When a tap is changed in a reversing tapping head, a hook spanner must hold the spindle against up to 6 N m while the chuck nut is turned; this part gives the spanner its hold and keeps chips off the nut's thread. Measured forward from the rear edge of the spindle's seat, which is 19.46 mm across and 6.8 mm long, an M4 jaw screw at 3.4 mm has its tip 3.3 mm from the axis and may be of any stock length, while the nut, 19 mm across, has its rear shoulder at 14.5 mm when open and 11 mm when closed, with a 17.5 mm skirt reaching 4 mm further back. We need 1,500 a year; a depth collar turns directly behind the seat, nothing wider than 22 mm may reach beyond 15 mm, and the part comes off over the nose whenever a stop arm is fitted.

A plain tube does both jobs. Its 19.5 mm bore slips on the seat with 0.04 mm of play and also clears the nut by 0.25 mm all round, so one straight bore serves both.

The tube is 13.3 mm long. It stops 0.2 mm short of the depth collar, and in front it overlaps the open nut's skirt by 3 mm. The spanner notch, 6.5 mm wide, is also 3 mm deep, so the skirt still lies behind it and the thread stays covered.

A 4.1 mm hole opposite the notch lets the jaw screw pin the sleeve. With an outside diameter of 22.6 mm, an 8 mm screw ends flush.

At mid-wall the spanner's 6 N m becomes 6 / 0.0105 = 570 N. On the 1.55 mm wall that presses the notch's flank with 570 / (3 × 1.55) = 123 MPa. 42CrMo4 bar takes this repeatedly without burring. The sleeve is turned, then milled and cross-drilled.

The part in build123d (millimetres):

```python
"""Chuck sleeve, from its front end at z = 0, which lies 13.5 mm forward of the seat's rear edge; z points back.

Z_SPINDLE (the seat's rear edge) and Z_SLEEVE (this front end) are places along the whole head; only their difference counts here.
"""

from build123d import *

UP = (Align.CENTER, Align.CENTER, Align.MIN)
BREAK = 0.3  # broken edges
Z_SPINDLE = -29.5
SEAT_D = 19.5
SEAT_L = 6.8
SCREW_Z = -SEAT_L / 2
SCREW_D = 4
Z_SLEEVE = -43
SLEEVE_D = 22.6
SLEEVE_L = 13.3
SLOT_W = 6.5
SLOT_L = 3
SLEEVE_OUT = [(SLEEVE_D, 0, BREAK), (SLEEVE_D, SLEEVE_L, BREAK)]
SLEEVE_IN = [(SEAT_D, 0), (SEAT_D, SLEEVE_L, BREAK)]
DIMPLE_PLAY = 0.1


def section(outside, inside=None):
    """Half section of a turned piece, solid if it has no inside."""
    rows = outside + (inside or [(0, outside[0][1]), (0, outside[-1][1])])[::-1]
    with BuildSketch(Plane.XZ) as half:
        Polygon(*[(d / 2, z) for d, z, *_ in rows], align=None)
        for d, z, size in [row for row in rows if len(row) == 3]:
            chamfer(half.vertices().sort_by_distance((d / 2, z, 0))[0], size)
    return half.sketch


def radial(r, z, angle=0):
    """A place on a turned piece, with its own z pointing outward."""
    return Rot(0, 0, angle) * Pos(r, 0, z) * Rot(0, 90, 0)


with BuildPart() as sleeve:
    revolve(section(SLEEVE_OUT, SLEEVE_IN))
    Box(SLEEVE_D, SLOT_W, SLOT_L, align=(Align.MIN, Align.CENTER, Align.MIN), mode=Mode.SUBTRACT)
    with Locations(radial(0, Z_SPINDLE + SCREW_Z - Z_SLEEVE, 180)):
        Cylinder((SCREW_D + DIMPLE_PLAY) / 2, SLEEVE_D, align=UP, mode=Mode.SUBTRACT)  # the long jaw screw pins it

result = sleeve.part
```
